Background: the upper surface of the left tip panel on a drone with a 4 m span. In mm, x from the centreline, y from the trailing edge, forward negative, z from the chord plane.

- Covers x = 1,501.5 to 1,930 and the whole chord.
- Leading edge at y = -206, -150 and -141 where x = 1,501.5, 1,880 and 1,930. Thickness of the full section there: 27, 20 and 18.6.
- NACA four-digit thickness form; camber 6 % of the thickness, at one sixth of the chord; trailing edge 1.2 thick.
- Meets the lower skin at z = 0 with a glue line of about 0.2.
- Ribs at x = 1,501.5, 1,618 and 1,780. Rigid foam is poured behind while the panel is clamped.
- A latch keeper is screwed on with two M3 at x = 1,522, y = -114 and -130.
- Strain of 0.2 % at 2 g; light rain and sun.
- 60 a year. Every gram at the tip counts.

With foam behind it, this skin needn't be stiff by itself. It has to give a smooth surface and carry a little strain. I form it from polycarbonate sheet in a hollow tool, so the outside takes the tool's shape. One simple tool suits 60 a year.

The wall is 0.5 mm. Over about 0.075 m² that weighs some 45 g, and 1 mm would double it. I estimate that a foam-backed skin of this kind wrinkles near 0.8 % strain, four times what 2 g gives; a loaded panel should confirm it.

The skin ends 0.09 mm above the chord plane, which is half the glue line. As an upper half only, it has no undercut and lifts straight out of the tool. Trimming then sets both ends, the trailing edge and the nose edge, where the sheet runs on over the tool's rim. Two 3.4 mm holes clear the keeper's screws. The thin sheet can't hold a thread, so these need a tapped plate bonded underneath.

CAD program (FreeCAD, mm):

```python
"""Left tip upper skin."""

import math
import FreeCAD as App
import Part
from FreeCAD import Vector

WING_WALL = 0.5
RIM = 0.09
CAMBER = 0.06  # of the thickness, forward only, so that the section is reflexed
NOSE = -1385
ROOT_X = 258
SEAM_1, SEAM_2, TIP_CAP, HALF_SPAN, SEAM_GAP = 820, 1500, 1930, 2000, 3
WING_ROWS = ((225, -475, 0, 61, 0.6), (ROOT_X, -438, 0, 51, 0.6), (275, -422, 0, 48.5, 0.6), (314, -398, 0, 46.5, 0.6), (365, -377, 0, 45, 0.6),
             (460, -353, 0, 44, 0.6), (SEAM_1, -302, 0, 40, 0.6), (SEAM_2, -206, 0, 27, 0.6), (1880, -150, 0, 20, 0.6), (1945, -137, 0, 18, 0.6),
             (1975, -120, 0, 14.5, 0.6), (1992, -92, 0, 9.5, 0.6), (HALF_SPAN, -56, 0, 3, 0.6))
LATCH_PITCH = 16
KEEPER_AT = 22
OUTER_LATCH_Y = -122
M3_CLEAR = 3.4


def steps(a, b, count):
    return [a + (b - a) * k / count for k in range(count + 1)]


def slopes(rows):
    rates = [[(q - p) / (b[0] - a[0]) for p, q in zip(a, b)] for a, b in zip(rows, rows[1:])]
    return [rates[0], *([2 * p * q / (p + q) if p * q > 0 else 0 for p, q in zip(a, b)] for a, b in zip(rates, rates[1:])), rates[-1]]


WING_SLOPES = slopes(WING_ROWS)


def through(rows, rates, u):
    """The sizes at station u, on curves that pass through the rows and never overshoot them."""
    k = min(max(sum(r[0] <= u for r in rows) - 1, 0), len(rows) - 2)
    h = rows[k + 1][0] - rows[k][0]
    t = (u - rows[k][0]) / h
    return [(1 + 2 * t) * (1 - t) ** 2 * a + t * (1 - t) ** 2 * h * p + t * t * (3 - 2 * t) * b + t * t * (t - 1) * h * q
            for a, b, p, q in zip(rows[k], rows[k + 1], rates[k], rates[k + 1])][1:]


def place(x, v):
    """NACA four-digit section across x, upper side; v is the root of the chord fraction."""
    front, back, thick, edge = through(WING_ROWS, WING_SLOPES, x)
    s = v * v
    half = 5 * thick * (0.2969 * abs(v) - 0.126 * s - 0.3516 * s ** 2 + 0.2843 * s ** 3 - 0.1036 * s ** 4) + edge * s ** 4
    rise = 15 * CAMBER * thick * s * (1 - s) ** 5
    return Vector(x, front + (back - front) * s, math.copysign(half, v) + rise)


def normal(x, v):
    along = place(x + 0.01, v) - place(x - 0.01, v)
    n = along.cross(place(x, v + 0.001) - place(x, v - 0.001))
    n.normalize()
    return n


def point(x, v, depth=0):
    """The point at station x that lies so deep under the surface."""
    if not depth:
        return place(x, v)
    at = x
    for _ in range(3):
        p = place(at, v) - normal(at, v) * depth
        at += x - p.x
    p.x = x
    return p


def half(xs, vs, depth=0, floor=20):
    """All that lies deeper than depth on the upper side; it runs on past the chord plane."""
    wires = []
    for x in xs:
        row = [point(x, v, depth) for v in vs]
        a, b = (Vector(p.x, p.y, -(floor + depth)) for p in (row[0], row[-1]))
        curve = Part.BSplineCurve()
        curve.interpolate(Points=row, Parameters=[float(k) for k in range(len(row))])
        wires.append(Part.Wire([curve.toShape(), Part.makeLine(row[-1], b), Part.makeLine(b, a), Part.makeLine(a, row[0])]))
    return Part.makeLoft(wires, True, False, False, 8)


def fraction(x, y):
    front, back = through(WING_ROWS, WING_SLOPES, x)[:2]
    return math.sqrt((y - front) / (back - front))


def seat(x, y):
    """The plane that touches the upper side at x and y."""
    a, b = (place(u, fraction(u, y)) for u in (x, x + 1))
    n = normal(x, fraction(x, y))
    return App.Placement(a, App.Rotation(b - a, n.cross(b - a), n, "ZXY"))


def down(plane, spots, d, depth, above=4):
    """Holes square to a plane."""
    along = plane.Rotation.multVec(Vector(0, 0, -1))
    return [Part.makeCylinder(d / 2, depth + above, plane.multVec(Vector(x, y, above)), along) for x, y in spots]


CHORDWISE = [-0.06, -0.03, *steps(0, 0.12, 4), 0.16, 0.21, 0.27, *steps(0.34, 1.02, 11)]
TIP_PANEL = (SEAM_2 + SEAM_GAP / 2, TIP_CAP, 0)
OUTER_LATCH = seat(SEAM_2, OUTER_LATCH_Y)
KEEPER_SCREWS = [(KEEPER_AT, k * LATCH_PITCH / 2) for k in (-1, 1)]


def panel_form(panel, depth=0):
    x0, x1, _ = panel
    return half(steps(x0 - 3 - depth, x1 + 3 + depth, 10), CHORDWISE, depth, 24)


def panel_skin(panel, holes):
    x0, x1, back = panel
    block = Part.makeBox(x1 - x0, back - NOSE, 50 - RIM, Vector(x0, NOSE, RIM))
    skin = panel_form(panel).common(block)
    skin = skin.cut(panel_form(panel, WING_WALL))
    return skin.cut(holes)


result = panel_skin(TIP_PANEL, down(OUTER_LATCH, KEEPER_SCREWS, M3_CLEAR, 4))
Part.show(result)
```
